When a gantry carriage overruns its travel, a block under it must meet a hydraulic shock absorber and, 12 mm later, a solid stop. The absorber's 12 mm cap strikes 20 mm below the carriage's underside with up to 2.2 kN, and the stop's face spans 6 to 40 mm below it; two M5 screws come down through the carriage 12 mm either side of the block's centre, across the travel, reaching 8 mm below the underside, with a 6 mm dowel between them that stands 6 mm proud. Strong motor magnets pass 31.8 mm below the underside, the motor coil ends 18 mm from the block's centre along the travel, locating pins leave 54 mm of width, and 600 blocks are needed a year.

The blow acts 20 mm below the joint, so it tips the block with 2.2 kN x 20 mm = 44 N m as well as pushing it. The magnets just below rule out steel, which they would pull, so I mill it from 6061 and anodise it.

It is 16 mm thick along the travel, which leaves 10 mm to the coil. Tipping about the joint's edge away from the blow, 7.5 mm from the screws, loads each M5 with about 2.9 kN. At the joint, with all three holes taken off the 40 mm width, bending is about 43 MPa, low for this alloy.

The height of 30 mm backs the whole cap, overlaps the solid stop by 24 mm and clears the magnets by 1.8.

The dowel takes the push, so the screws carry only the tipping. Its hole is reamed 6.3 mm deep and then steps down to 5.8, which keeps the pin from sinking in. The threads are 10 mm deep.

CAD program (FreeCAD, mm):

```python
"""Striker."""

import FreeCAD as App
import Part
from FreeCAD import Vector

UP = Vector(0, 0, 1)
PITCH = {3: 0.5, 4: 0.7, 5: 0.8, 6: 1, 8: 1.25, 16: 1.5, 20: 1.5}
BREAK = 0.5  # edge break and lead-in
DOWEL = 6
DOWEL_DEEP = 6.3
DOWEL_BLIND = 8


def grid(xs, ys, zs):
    return [Vector(x, y, z) for x in xs for y in ys for z in zs]


def pair(half):
    return (-half, half)


STRIKER_T = 16
STRIKER_W = 40
STRIKER_H = 30
STRIKER_SCREWS = pair(12)


def drilled(part, points, out, d, depth):
    return part.cut([Part.makeCylinder(d / 2, depth, p, -out) for p in points])


def tapped(part, points, out, m, depth):
    """Threads at the major diameter; a blind one is drilled three pitches deeper."""
    part = drilled(part, points, out, m, depth)
    return drilled(part, points, out, m - PITCH[m], depth + 3 * PITCH[m])


def led_in(part, points, out, d):
    return part.cut([Part.makeCone(d / 2 + BREAK, d / 2, BREAK, p, -out) for p in points])


def reamed(part, points, out, d, depth):
    part = drilled(part, points, out, d, depth)
    return led_in(part, points, out, d)


def dowelled(part, points, out, thickness, d=DOWEL):
    """Drilled to `thickness`, here a blind 8 mm, and reamed part of the way: the step keeps the dowel from sinking in."""
    part = drilled(part, points, out, DOWEL - 0.2, thickness)
    return reamed(part, points, out, d, DOWEL_DEEP)


def rims(part):
    """The outer edges of a plate's two faces."""
    return [e for e in part.Edges if e.BoundBox.ZLength < 0.001]


striker = Part.makeBox(
    STRIKER_T, STRIKER_W, STRIKER_H, Vector(-STRIKER_T / 2, -STRIKER_W / 2, -STRIKER_H)
)
striker = striker.makeChamfer(BREAK, rims(striker))
striker = tapped(striker, grid([0], STRIKER_SCREWS, [0]), UP, 5, 10)
striker = dowelled(striker, [Vector(0, 0, 0)], UP, DOWEL_BLIND)

result = striker.removeSplitter()
Part.show(result)
```
